About 30 W of heat from 24 LEDs must cross from the back of a flat circuit board into the machined aluminium floor of a floodlight, and this part fills the joint. Board and floor land both measure 130 × 178 mm, the land with 12 mm corners; from the board's centre, M3 screws that press the two together pass at 34 mm to one side and 25 mm to the other along the short direction, each in a row of three at 0 and ±59 mm along the long one. The joint may reach 85 °C, should add no more than a few kelvin, and is made 20,000 times a year.

Two flat but hard faces touch only at high spots, so the joint needs something that yields and conducts. I choose filled silicone sheet of 2 W/m K, which stands the temperature.

At 0.5 mm thick, with the heat spread over the whole board, it adds 30 × 0.0005 / (2 × 0.0231) = 0.3 K. If only a tenth of the area carried the heat, it would still be about 3 K. A thicker sheet would raise that in proportion.

The outline covers the whole land, with the same 12 mm corners. Six 5 mm holes leave 1 mm round each M3 screw, so the sheet is not caught in the threads as the screws go in. It is a flat shape with no fine detail, cut on a steel-rule die.

CAD program (CadQuery, mm):

```python
"""Thermal pad. The origin is the middle of the six screws; the board's centre lies at x = 4.5."""

import cadquery as cq

ARRAY_X, LED_PITCH, MODULES = 112.5, 29.5, (2, 3)
BOARD = (52, 182, 89)
THERMAL_T = 0.5
thickness = THERMAL_T

sheet = (
    cq.Workplane("XY")
    .center((BOARD[0] + BOARD[1]) / 2 - ARRAY_X, 0)
    .rect(BOARD[1] - BOARD[0], 2 * BOARD[2])
    .extrude(thickness)
    .edges("|Z")
    .fillet(12)
)

holes = (
    cq.Workplane("XY")
    .rarray(2 * LED_PITCH, 2 * LED_PITCH, *MODULES)
    .circle(2.5)
    .extrude(thickness)
)

result = sheet.cut(holes)
```
